- Lies under the screw heads that hold a cast aluminium robot arm to its elbow reducer, and keeps them from sinking in.
- It sits in a round recess, 117 mm across, with a flat floor.
- Twelve M6 cap screws on a 100 mm circle, in three groups of four, 15 degrees apart. The groups are centred at 90, 210 and 330 degrees.
- Three M10 cap screws on a 73 mm circle, at the same three angles.
- Preload: about 16 kN for each M6 and 46 kN for each M10.
- An M10 grease plug, 15 mm from the centre at 180 degrees, must come out with the plate in place.
- The recess stays visible and gets workshop dust.
- One for each robot, 300 a year.

An M10 head bears on 106 mm2, so 46 kN presses with about 430 MPa. Cast aluminium would creep under that and the preload would fade; mild steel S235 bears it.

The plate is 3 mm thick. Spreading at 45 degrees through it, the load under an M10 widens from 16 to 22 mm and falls to about 160 MPa on the casting.

One disc of 115 mm serves all fifteen screws. Separate washers would be fifteen loose pieces, and they would overlap: an M10 washer is 20 mm across and an M6 washer 12 mm, but an M10 and the nearest M6 stand only 14.6 mm apart. The disc has 1 mm of room all round, because the screws locate it. Its holes are the usual clearances, 6.6 and 11 mm, and another 11 mm hole lets the grease plug through.

All of this is a flat outline with holes, so it is laser-cut from plate. It goes in bare, and is painted together with the screw heads once they are tightened, with the grease plug masked. Paint under the heads or under the plate would creep at these pressures, and the preload would fade after all.

CAD program (build123d, mm):

```python
"""J3 pressure plate."""

import math
from collections import namedtuple
from build123d import *

CLEARANCE = {3: 3.4, 4: 4.5, 5: 5.5, 6: 6.6, 8: 9, 10: 11, 12: 13.5, 16: 18}


def polar(radius, angle):
    return radius * math.cos(math.radians(angle)), radius * math.sin(math.radians(angle))


def ring(place, d, count, z=0, start=0):
    return [(place * Pos(*polar(d / 2, start + 360 * k / count), z)).position for k in range(count)]


HOME = Location()
Cluster = namedtuple("Cluster", "circle screw inner large start")
J3_CLUSTER = Cluster(100, 6, 73, 10, 90)
CLUSTER_STEP = 15


def cluster(place, c, z):
    groups = [c.start + 120 * k for k in range(3)]
    small = [(place * Pos(*polar(c.circle / 2, g + CLUSTER_STEP * (k - 1.5)), z)).position for g in groups for k in range(4)]
    return small, ring(place, c.inner, 3, z, c.start)


GREASE_D = 10
ARM_J3_RECESS = 117
PRESSURE_T = 3  # the plate lies on the floor of the recess, and keeps the screw heads from sinking into the casting
OUTLET_X = -15  # the hole that lets the grease plug through
d = ARM_J3_RECESS
c = J3_CLUSTER
notch = None

with BuildPart() as plate:
    with BuildSketch():
        Circle(d / 2 - 1)
        if notch:
            with PolarLocations(0, 3, c.start + 60):
                add(notch, mode=Mode.SUBTRACT)
        with Locations((OUTLET_X, 0)):
            Circle(CLEARANCE[GREASE_D] / 2, mode=Mode.SUBTRACT)
        for spots, screw in zip(cluster(HOME, c, 0), (c.screw, c.large)):
            with Locations(*spots):
                Circle(CLEARANCE[screw] / 2, mode=Mode.SUBTRACT)
    extrude(amount=PRESSURE_T)

result = plate.part
```
